On the back of a robot's left hand, an open pocket holds the cable housings that work the fingers, and it needs a lid that comes off for service. Measure x toward the thumb and z toward the fingertips from the wrist's centre. The pocket's mouth lies in a flat face and has its corners at (-9, 28.5), (12, 28.5), (17, 36), (17, 64), (26, 72), (29.5, 85), (4.5, 88), (4.5, 76), (8, 67) and (-9, 42). Toward the wrist, the hand's root stands up from that face as far as z = 26.9, and the lid must stay clear of it. The palm offers pilot holes for 2.9 x 9.5 mm screws at (32, 76) and (-15, 32.5). Visitors shake this hand, so allow for 50 N on the lid and leave no sharp edge. Forty a year, used indoors.

A handshake puts fingers straight on this lid, so it has to be stiff, smooth and free of standing screw heads.

I make it a flat plate 5 mm thick that follows the pocket's outline and laps over its rim, though by only 0.5 mm at the wrist end. The widest free span is about 26 mm. Taking 50 N in the middle of a strip as wide as that, the bending stress is 325 / 108 = 3 MPa, which is little for nylon.

The thickness is there for the screws. Each head sits in a 7 mm well on a land of 2 mm and ends just below the surface, while 7.5 mm of the screw reaches into the palm. The outer edge and the mouths of both wells are rounded by 0.4 mm. The wells' walls toward the plate's side are only 0.9 and 1.0 mm thick, so two roundings of 0.4 mm are about all they have room for. An outer rounding of 3.5 mm would feel softer, but it would run into both wells and leave a sharp crest of under 45 degrees on each, which misses the need for no sharp edge.

Nylon powder printing gives this outline, wells and rounding in one step without a tool. The plate's inner face is plain, because the housings lie wholly inside the pocket.

The part in OpenSCAD (millimetres):

```openscad
// Left hand cover, about the wrist's centre. Here z points away from the fingertips, so the brief's z values are negative;
// y points out of the back of the hand, whose flat face lies at y = 10.

$fn = 96;

SHORT = [2.9, 9.5];  // screw diameter and length
PALM_HALF = 10;
HAND_SCREWS = [[32, PALM_HALF + 2, -76], [-15, PALM_HALF + 2, -32.5]];

thickness = 5;
corner_r = 4;
edge_r = 0.4;  // the wells' mouths too; their walls of 0.9 have room for no more
outline = [[-27, -28], [18, -28], [19, -62], [37, -71], [35, -88], [2, -92], [2, -65]];  // (x, z), clockwise

corner_steps = 32;
edge_steps = 8;
eps = 0.01;

function heading(a, b) = atan2(b[1] - a[1], b[0] - a[0]);
function signed_turn(a) = atan2(sin(a), cos(a));
function polar(r, a) = r * [cos(a), sin(a)];

// The arc at corner b of a clockwise outline, rounded by r and then moved inwards by inset.
function corner(a, b, c, r, inset) =
    let (
        normal = heading(a, b) + 90,
        turn = signed_turn(heading(b, c) - heading(a, b)),
        side = turn < 0 ? 1 : -1,  // 1 for an outer corner, -1 for an inner one
        centre = b - side * r * (polar(1, normal) + polar(1, normal + turn)) / (1 + cos(turn))
    )
    [for (i = [0 : corner_steps]) centre + side * polar(r - side * inset, normal + turn * i / corner_steps)];

function rounded(points, r, inset) =
    let (n = len(points))
    [for (i = [0 : n - 1])
        each corner(points[(i + n - 1) % n], points[i], points[(i + 1) % n], r, inset)];

// An outline in x and z extruded from start to end along y, its corners rounded by r and its edges at end by edge.
module slab(points, start, end, r, edge) {
    levels = [
        [0, start],
        for (i = [0 : edge_steps])
            let (a = 90 * i / edge_steps)
            [edge * (1 - cos(a)), end - edge + edge * sin(a)]
    ];
    m = len(points) * (corner_steps + 1);
    last = len(levels) - 1;

    polyhedron(
        points = [for (l = levels) for (p = rounded(points, r, l[0])) [p[0], l[1], p[1]]],
        faces = [
            [for (i = [0 : m - 1]) i],
            [for (i = [m - 1 : -1 : 0]) last * m + i],
            for (k = [0 : last - 1]) for (i = [0 : m - 1])
                let (p = k * m + i, q = k * m + (i + 1) % m)
                each [[q, p, p + m], [q, p + m, q + m]]
        ],
        convexity = 6
    );
}

// A clearance hole along z, and a counterbore as deep as sunk over the head, its mouth rounded by edge.
module clearance(screw, sunk, edge) {
    d = screw[0];
    length = screw[1];
    head_r = d + 0.6;
    rotate_extrude()
        polygon([
            [0, -length],
            [d / 2 + 0.2, -length],
            [d / 2 + 0.2, 0],
            [head_r, 0],
            for (i = [0 : edge_steps])
                [head_r + edge, sunk - edge] + polar(edge, 180 - 90 * i / edge_steps),
            [head_r + edge, sunk + eps],
            [0, sunk + eps]
        ]);
}

module hand_cover() {
    difference() {
        slab(outline, PALM_HALF, PALM_HALF + thickness, corner_r, edge_r);
        for (p = HAND_SCREWS)
            translate(p)
                rotate([-90, 0, 0])
                    clearance(SHORT, PALM_HALF + thickness - p[1], edge_r);
    }
}

hand_cover();
```
